The switchgear of a lapping machine sits behind an opening in the cabinet's right side, and needs a door that keeps oil mist out. Datum: the opening's centre on the cabinet's face; u toward the back, v up.

- Opening 680 mm wide, 540 mm high.
- Two lift-off hinges, axis at u = 387 and 12 mm out from the face; their door halves cover v = -200 to -160 and 200 to 240.
- One cam lock at mid-height in front, with a 19 mm barrel. Its tongue reaches 42 mm and must catch behind the opening's edge.
- A hollow rubber seal, 17 mm high, is to be squeezed by about 2.5 mm all round.
- Warm air leaves through a snap-in filter with a 123.6 mm square body, at u = 250, v = 190.
- A safety switch at u = -200, v = -252 feels the shut door 14.5 mm out from the face.
- The earth lead from the switchgear's box ends on an M6 weld stud inside the door, at u = 250, v = 60.
- Opened by hand, with a key. 60 a year.

One lock at mid-height has to press a seal that runs round the whole door, so the corners must not bow away. Flat sheet would. I fold all four sides of a 1.5 mm sheet into a pan 16 mm deep and weld the corners. It is laser-cut from DC01 and powder-coated. The laser leaves the rims' free edges sharp, and a hand that swings the door takes hold of them, so they are broken by 0.3 mm before coating.

The depth also sets the seal. With the rim on the cabinet, 14.5 mm remain inside, which squeezes the 17 mm strip by 2.5 mm and puts the sheet where the switch feels it.

At 740 x 600 mm the door laps the opening by 30 mm on every side, room for the seal beside the edge. The hinge halves are welded to the rear rim, and the earth stud to the inside of the sheet. The stud's thread and collar are masked from the powder, which would insulate the lead. The model still lacks this stud.

The lock's hole, 19.2 mm, lies 306 mm in front of the centre. From there the tongue gets 8 mm behind the opening's edge. The filter snaps into a 124 mm square cut-out.

The model, in build123d:

```python
"""Door."""

from build123d import *

CUT = Mode.SUBTRACT


def corners(a, b, x=0, y=0):
    return [(x - a, y - b), (x + a, y - b), (x + a, y + b), (x - a, y + b)]


EDGE_BREAK = 0.3  # on the cut edges that a hand meets
PANEL_T = 1.5
PANEL_DEPTH = 16
DOOR = (740, 600)
LOCK_Y = -306
LOCK_HOLE = 19.2
INVERTER_AT = (250, 120)
OUTLET_AT = (INVERTER_AT[0], 190)
VENT = 124


def outline(points, plane=Plane.XY):
    """A polygon; a third number rounds that corner."""
    with BuildSketch() as sketch:
        Polygon(*[p[:2] for p in points], align=None)
        for p in points:
            if len(p) > 2 and p[2]:
                fillet(sketch.vertices().sort_by_distance((p[0], p[1], 0))[0], p[2])
    return plane * sketch.sketch


def oblong(w, h, r=0, x=0, y=0):
    return [(*p, r) for p in corners(w / 2, h / 2, x, y)]


def prism(points, start, end, plane=Plane.XY, mode=Mode.ADD):
    extrude(outline(points, plane.offset(start)), end - start, dir=plane.z_dir, mode=mode)


def rounds(d, start, end, places=((0, 0),), plane=Plane.XY, mode=Mode.ADD):
    with Locations(*[plane.location * Pos(*p, (start + end) / 2) for p in places]):
        Cylinder(d / 2, abs(end - start), mode=mode)


def holes(d, start, end, places=((0, 0),), plane=Plane.XY):
    rounds(d, start, end, places, plane, CUT)


def folded(line, t, r=None):
    """The section of a sheet that lies to the left of a line of points, bent at each to the inside radius r."""
    r = r or t
    points = [Vector(*p) for p in line]
    ways = [(b - a).normalized() for a, b in zip(points, points[1:])]
    near, far = [], []
    for p, come, go in zip(points, ways[:1] + ways, ways + ways[-1:]):
        q = p + Vector(-come.Y - go.Y, come.X + go.X) * (t / (1 + come.dot(go)))
        bend = come.cross(go).Z
        radii = (0, 0) if abs(bend) < 1e-6 else (r + t, r) if bend > 0 else (r, r + t)
        near.append((p.X, p.Y, radii[0]))
        far.append((q.X, q.Y, radii[1]))
    return near + far[::-1]


def pan(size, depth, t, shut=False, edge=0):
    """A sheet with four folded rims: their edges on z = 0, broken by edge, its outer face at depth. shut: under a relief, the rims reach the corners, to be welded there."""
    for (w, h), plane in ((size, Plane.XZ), (size[::-1], Plane.YZ)):
        prism(folded([(w / 2, 0), (w / 2, depth), (-w / 2, depth), (-w / 2, 0)], t), 2 * t - h / 2, h / 2 - 2 * t, plane)
        for side in (-1, 1) * shut:
            prism(oblong(t, depth - 3 * t, 0, side * (w - t) / 2, (depth - 3 * t) / 2), t + 0.3 - h / 2, h / 2 - t - 0.3, plane)
    if edge:
        chamfer(edges().group_by(Axis.Z)[0], edge)


with BuildPart() as part:
    pan(DOOR, PANEL_DEPTH, PANEL_T, shut=True, edge=EDGE_BREAK)
    holes(LOCK_HOLE, 0, PANEL_DEPTH, [(LOCK_Y, 0)])
    prism(oblong(VENT, VENT, 0, *OUTLET_AT), 0, PANEL_DEPTH, mode=CUT)

result = part.part
```
